- Job: hold one switchable magnet above a level plate, so that it keeps the top of a hanging tool against a steel door.
- Datum: the plate's top face, on its centre line. Two M5 screws come up through the plate at 22 mm either side, 13 mm in front of the door, and reach 8 mm above the face.
- The magnet has a 29.8 mm round body reaching 19 mm back from its flange. The pole must touch the door.
- Its flange is 54 × 32 mm, long side level, with two M5 screws at 42 mm centres. A T-handle 30 mm long turns half a turn in front of it.
- Pull: up to 400 N toward the door.
- Indoors, 60 a year.

I want the magnet as low as it will go, because its pull tips the mount on its foot. At 19 mm up, the flange clears the plate by 3 mm and the T-handle by 4 mm. The tipping moment is then 400 × 19 = 7.6 N m. The foot is 12 mm thick with its screws in the middle, so they share 7,600 / 6 = 1,270 N, easy for two M5.

The block is 62 × 38 × 12 mm, milled from 6061-T6 and anodised. Centred on the screw line, its front face lies 19 mm from the door, which is just the magnet's reach. The 30 mm bore leaves 4 mm of metal above and below. The threads in the foot are 10 mm deep and stop short of the magnet's own screw holes. The upper corners are rounded to 8 mm.

The model, in build123d:

```python
"""Top magnet mount.

It is drawn lying on its back: y runs up from the plate's top face, x = 0 is the plate's centre line,
and z runs away from the door, from the mount's rear face, which stands 7 mm off the door.
"""

from build123d import *

BAR = 12
MOUNT_W, MOUNT_R = 62, 8
MOUNT_RISE = 19  # from the top plate to its magnet
MOUNT_SCREW_PITCH, MOUNT_THREAD = 44, 10
MAGNET_BORE = 30
MAGNET_SCREW_PITCH = 42
UP = (Align.CENTER, Align.CENTER, Align.MIN)
DOWN = (Align.CENTER, Align.CENTER, Align.MAX)


def disc(d, z0, z1, at=((0, 0),), mode=Mode.ADD):
    """Round bosses, or holes, from z0 to z1."""
    with Locations(*[(*tuple(p)[:2], min(z0, z1)) for p in at]):
        Cylinder(d / 2, abs(z1 - z0), align=UP, mode=mode)


def bore(d, z0, z1, at=((0, 0),)):
    disc(d, z0, z1, at, Mode.SUBTRACT)


MOUNT_SCREW_X = [-MOUNT_SCREW_PITCH / 2, MOUNT_SCREW_PITCH / 2]
MOUNT_MAGNET_HOLES = [(s * MAGNET_SCREW_PITCH / 2, MOUNT_RISE) for s in (-1, 1)]


def edge_threads(y, way, xs, depth):
    """M5 holes along the middle of a bar's edge, which looks along way (1 or -1) in y."""
    with Locations(*[Plane((x, y, BAR / 2), z_dir=(0, way, 0)) for x in xs]):
        Cylinder(5 / 2, depth, align=DOWN, mode=Mode.SUBTRACT)


def top_mount_outline():
    with BuildSketch() as outline:
        Rectangle(MOUNT_W, 2 * MOUNT_RISE, align=(Align.CENTER, Align.MIN))
        fillet(outline.vertices().group_by(Axis.Y)[-1], MOUNT_R)
    return outline.sketch


with BuildPart() as mount:
    extrude(top_mount_outline(), BAR)
    edge_threads(0, -1, MOUNT_SCREW_X, MOUNT_THREAD)
    bore(5, 0, BAR, MOUNT_MAGNET_HOLES)  # M5
    bore(MAGNET_BORE, 0, BAR, [(0, MOUNT_RISE)])

result = mount.part
```
